Under a cargo drone, this floor carries two batteries above and the cargo below.

Datum: centre, top face; x across the aircraft, y fore and aft, door at −y.

- Rests on two 20 mm tubes along x at y = ±100. M4 bolts pass through both at x = ±137.
- Battery box: M4 screws at (±137, 0).
- Four battery runners at x = ±20 and ±86, with M4 screws at y = ±70.
- Door hinges: 3 mm rivets at x = ±42 and ±62, y = −93.
- Cargo sling below: M6 at (±156, ±80).
- Loads: 16 kg of batteries, 20 kg of cargo, both times 2.3 in a full-thrust climb.
- Room: tube fittings begin at x = ±170.
- Rain must run out.
- 150 a year.

I use one flat sheet, 336 × 240 mm, of 2.5 mm 5052, laser cut and painted. All the connections are holes, so it needs no bends. It stops 2 mm short of the tube fittings.

The batteries bend it between the tubes: 16 × 9.81 × 2.3 = 361 N over 200 mm gives 9 N·m. Across the line of drain slots 186 mm of sheet is left, so the stress is about 47 MPa. 5052-H32 yields near 190.

The cargo holes lie only 20 mm from the tubes' centre lines. Each carries about 113 N in the climb, so the two beside each tube bend the sheet by 2 × 113 × 0.02 = 4.5 N·m. That runs on undiminished to the two at the other tube, and adds to the batteries' 9 N·m: 13.5 N·m across the slots, or about 70 MPa, still well below yield.

Twenty slots of 30 × 8 mm in the middle let rain out and air in. They stay within 28 mm of the centre line, clear of the runner screws.

CAD program (build123d, mm):

```python
"""Tray. Its underside is at z = 0, so the brief's datum, the top face, is at z = 2.5."""

from build123d import *

CLEAR = {3: 3.4, 4: 4.5, 5: 5.5, 6: 6.6}
LEG_Y = 100
TRAY_X, TRAY_Y, TRAY_T = 168, 120, 2.5
CARGO_AT, TRAY_SCREW_X = (156, 80), 137  # a sling bolts on beside the cross tubes, clear of the packs
BOX_Y = 110
BOX_T = 1.5
RIVET_D = 3
HINGE_X = 52
HINGE_HOLE = (10, 21)
KNUCKLE_R = 2.5
FRONT_Y = BOX_Y + BOX_T
HINGE_AXIS = (-FRONT_Y - KNUCKLE_R, KNUCKLE_R)
RUNNER_X = (20, 86)
RUNNER_SCREW_Y = 70


def circles(points, d):
    with Locations(*points):
        Circle(d / 2, mode=Mode.SUBTRACT)


def mirrored(point):
    return [(s * point[0], point[1]) for s in (1, -1)]


CUT = Mode.SUBTRACT
TRAY_SCREWS = [(sx * TRAY_SCREW_X, sy * LEG_Y) for sx in (1, -1) for sy in (1, -1)]
BOX_SCREWS = mirrored((TRAY_SCREW_X, 0))
CARGO_HOLES = [(sx * CARGO_AT[0], sy * CARGO_AT[1]) for sx in (1, -1) for sy in (1, -1)]
HINGE_RIVET_X = [s * HINGE_X + t * HINGE_HOLE[0] for s in (1, -1) for t in (1, -1)]
TRAY_RIVETS = [(x, HINGE_AXIS[0] + HINGE_HOLE[1]) for x in HINGE_RIVET_X]
RUNNERS = [s * x for s in (1, -1) for x in RUNNER_X]
RUNNER_SCREWS = [(x, s * RUNNER_SCREW_Y) for x in RUNNERS for s in (1, -1)]
RIVET_HOLE = RIVET_D + 0.1

with BuildPart() as part:
    with BuildSketch():
        RectangleRounded(2 * TRAY_X, 2 * TRAY_Y, 8)
        circles(TRAY_SCREWS + BOX_SCREWS + RUNNER_SCREWS, CLEAR[4])
        circles(CARGO_HOLES, CLEAR[6])
        circles(TRAY_RIVETS, RIVET_HOLE)
        with GridLocations(40, 16, 5, 4):
            SlotOverall(30, 8, mode=CUT)
    extrude(amount=TRAY_T)

result = part.part
```
